- A cable connector on a motor turns by hand and must stay where it is put. A spring already gives about 0.35 N m of drag; this part should add about 0.5 N m when new.
- Datum: the ledge in the fixed base on which it stands, heights upwards.
- Base: bore 17.1 mm at the ledge, widening upwards by 2.2° a side. The ledge has four notches, 3.3 mm wide and 0.8 mm deep, spaced 90° apart.
- Turning neck: 14.9 mm across, with five rounded cams from 0.3 to 3.2 mm above the ledge. They taper in over their lowest 1 mm and reach 15.9 mm from 1.3 mm up. A shoulder closes the space at 3.2 mm.
- Swing is 310°, a few times in the motor's life, then years at rest in a warm housing.
- The sleeve must not turn with the neck.
- Yearly need: 20,000.

Drag has to come from squeeze, and the metal parts vary by a few hundredths. An elastic sleeve takes that up where a hard one would bind or rattle, so it is moulded in TPU.

The ring is 17.0 mm outside and 15.3 mm inside, with a wall of 0.85 mm. It drops freely into the base and clears the plain neck. The cams reach 0.3 mm a side past its bore and press the wall against the base, by about a fifth of its thickness. Only five places are squeezed, and the rubber between them has room to move into.

It is 3.0 mm high, which keeps 0.2 mm below the neck's shoulder. Four teeth underneath, 3.0 mm wide and 0.7 mm deep, drop into the ledge's notches and stop it from turning.

The mould parts at the root of the teeth. TPU relaxes over the years: at half its drag it still adds 0.25 N m to the spring's share. Both figures are estimates to be tested.

CAD program (build123d, mm):

```python
"""Friction sleeve."""

from math import radians, tan
from build123d import *

POCKET_DRAFT = 3.0
LEAD_IN = 0.3
EDGE = 0.2
BASE = 25.7
SLEEVE_D, SLEEVE_BORE, SLEEVE_H, SLEEVE_TOOTH_W, SLEEVE_TOOTH_H = 17.0, 15.3, 3.0, 3.0, 0.7  # the cams squeeze it 20% against the base: about 0.5 N m
UP = (Align.CENTER, Align.CENTER, Align.MIN)
CUT = Mode.SUBTRACT


def lean(length, angle):
    """How far a face with this draft moves aside over its length."""
    return length * tan(radians(angle))


def lathe(profile, mode=Mode.ADD, plane=Plane.XZ, axis=Axis.Z):
    """Revolves a profile of (radius, height) points."""
    with BuildSketch(plane) as sketch:
        Polygon(*profile, align=None)
    revolve(sketch.sketch, axis, mode=mode)


def drafted(d, start, end, angle, mode=Mode.ADD):
    """A round boss or core that is d across at start and narrows toward end."""
    tip = d / 2 - lean(abs(end - start), angle)
    lathe([(0, start), (d / 2, start), (tip, end), (0, end)], mode)


def seat(d, mouth, floor, lead=LEAD_IN):
    """A bored seat with a lead-in at its mouth."""
    way = 1 if floor > mouth else -1
    lathe([(0, mouth), (d / 2 + lead, mouth), (d / 2, mouth + way * lead), (d / 2, floor), (0, floor)], CUT)


def sleeve_teeth(z, width):
    """Four teeth on a cross."""
    with BuildSketch(Plane.XY.offset(z)) as cross:
        for angle in (45, 135):
            Rectangle(BASE, width, rotation=angle)
    return cross.sketch


with BuildPart() as sleeve:
    drafted(SLEEVE_D, 0, -SLEEVE_TOOTH_H, POCKET_DRAFT)
    extrude(sleeve_teeth(0, SLEEVE_TOOTH_W), -SLEEVE_TOOTH_H, mode=Mode.INTERSECT)
    Cylinder(SLEEVE_D / 2, SLEEVE_H, align=UP)
    seat(SLEEVE_BORE, SLEEVE_H, -SLEEVE_TOOTH_H, EDGE)

result = sleeve.part
```
